Design the floor of a ventilated transformer case. It ties two feet, the front panel and both sides together and lets cooling air in: at least 0.06 m² open, with no way through for a 12 mm finger.

Datum: middle of the floor's underside, front at -y.
- Side panels: inner faces 594 apart. Front and rear panels: inner faces 455 apart.
- The sides' flanges close the corners, leaving 543 clear at the front and 444 at the rear.
- 1/4-20 panel screws, 12 up: front at x = 0 and ±242; each side at y = ±128.
- Conduit locknuts, 81 across, turn against the sides at y = ±180, 46 up.
- Feet: top flanges from x = 250 to 292, both sides.
- Rubber pads 36 square at (±270, ±78) carry the core and must stand on the feet, not on this floor.
- M6 earth bolts at (268, -140), (-268, 140), (-268, -140) and (-268, -166).

Indoors, occasional drips. 3,000 a year.

The floor has to breathe and hold the case square, but carries none of the core. Steel sheet DC01, 2 thick, is enough, punched on a turret, bent and powder coated.

- 260 slots of 40 x 8 give 260 × 306 mm² = 0.080 m², and 8 stops the finger.
- Four windows 38 square leave 1 round each pad, so the pads reach the feet.
- Rims 26 high turn up on all four edges. Those at the front and sides have 8 mm holes for the panel screws and their weld nuts. The front rim is 540 long and the rear one 441, which leaves 1.5 to the sides' flanges at each end.
- The side rims are only 280 long. They end at y = ±140, where their top corners pass the turning locknuts by 4.
- The flat stops short of the bends at the corners, so the four rims fold without tearing.
- The top is masked before coating wherever a lug sits on the four earth bolts. Powder there would insulate the lugs from the case, so they must bear on bare steel.

CAD program (build123d, mm):

```python
"""Bottom pan."""

import math
from collections import namedtuple
from build123d import *

both = (-1, 1)
case_w, case_d = 597, 455
sheet, sheet_r = 1.5, 1.5
relief = 2
screw_hole = 8
base_screw_z, base_screw_step, base_screw_y = 84, 242, 128
Cover = namedtuple("Cover", "width opening screw_x screw_z screw_step screw_rows base_screws")
front_cover = Cover(width=590, opening=543, screw_x=282, screw_z=165, screw_step=168, screw_rows=4, base_screws=(-base_screw_step, 0, base_screw_step))
rear_cover = Cover(width=540, opening=444, screw_x=250, screw_z=base_screw_z, screw_step=284, screw_rows=3, base_screws=())
covers = (front_cover, rear_cover)
lip_play = 1.5  # the front and rear rims end this far short of the sides' flanges
foot_h = 72
pan_t = 2
pan_bend = pan_t + sheet_r
pan_rim, pan_end_l, pan_play = 26, 280, 0.2
pan_w = case_w - 2 * (sheet + pan_play)
slot_l, slot_w, slot_pitch, slot_count = 40, 8, (48, 16), (10, 26)
base_earth_x, base_earth_y, base_earth_pitch = 268, -140, 26  # the earth bolts' heads lie inside the feet, clear of a truck's forks
earth_stud_spots = [(-s * base_earth_x, -s * base_earth_y) for s in both]
earth_bar_spots = [(-base_earth_x, base_earth_y - k * base_earth_pitch) for k in range(2)]
pad_window, pad_window_r = 38, 3  # the core's pads stand through the pan on the feet
mount_x = 270
flange_y = 78
m6_hole = 6.6


def bent(plane, points, t, r):
    """The section of a strip of thickness t whose middle line runs through the points, bent to the inside radius r (one for all bends, or a list)."""
    radii = r if isinstance(r, list) else [r] * (len(points) - 2)
    spots = [Vector(*p) for p in points]
    ways = [(b - a).normalized() for a, b in zip(spots, spots[1:])]
    normals = [Vector(-w.Y, w.X) for w in (ways[0], *ways, ways[-1])]
    mitres = [(a + b) * (t / 2 / (1 + a.dot(b))) for a, b in zip(normals, normals[1:])]
    with BuildSketch(plane) as section:
        with BuildLine():
            Polyline(*[p - m for p, m in zip(spots, mitres)], *[p + m for p, m in zip(spots, mitres)][::-1], close=True)
        make_face()
        for spot, mitre, before, after, inside in zip(spots[1:], mitres[1:], ways, ways[1:], radii):
            inward = mitre * math.copysign(1, before.cross(after).Z)
            for corner, radius in ((spot + inward, inside), (spot - inward, inside + t)):
                fillet(section.vertices().sort_by_distance(corner)[0], radius)
    return section.sketch


def channel(plane, width, back, tip, t, r):
    """The section of a U of that outside width, with the outside of its back and the tips of its legs at the given levels."""
    half, middle = (width - t) / 2, back + math.copysign(t / 2, tip - back)
    return bent(plane, [(-half, tip), (-half, middle), (half, middle), (half, tip)], t, r)


def facing(at, normal):
    """A place whose z axis is the normal."""
    return Location(Plane(at, x_dir=(0, 1, 0) if normal[0] else (1, 0, 0), z_dir=normal))


with BuildPart() as pan:
    with BuildSketch():
        Rectangle(pan_w - 2 * (pan_bend + relief), case_d - 2 * (pan_bend + relief))
    extrude(amount=pan_t)
    for s, cover in zip(both, covers):
        y = s * (case_d - pan_t) / 2
        extrude(bent(Plane.YZ, [(0, pan_t / 2), (y, pan_t / 2), (y, pan_rim)], pan_t, sheet_r), cover.opening / 2 - lip_play, both=True)
    extrude(channel(Plane.XZ, pan_w, 0, pan_rim, pan_t, sheet_r), pan_end_l / 2, both=True)
    z = base_screw_z - foot_h
    with Locations(*[facing((x, -case_d / 2, z), (0, -1, 0)) for x in front_cover.base_screws],
                   *[facing((s * pan_w / 2, k * base_screw_y, z), (s, 0, 0)) for s in both for k in both]):
        Hole(screw_hole / 2, pan_t)
    with BuildSketch():
        with GridLocations(*slot_pitch, *slot_count):
            SlotOverall(slot_l, slot_w)
        with GridLocations(2 * mount_x, 2 * flange_y, 2, 2):
            RectangleRounded(pad_window, pad_window, pad_window_r)
        with Locations(*earth_stud_spots, *earth_bar_spots):
            Circle(m6_hole / 2)
    extrude(amount=pan_t, mode=Mode.SUBTRACT)

result = pan.part
```
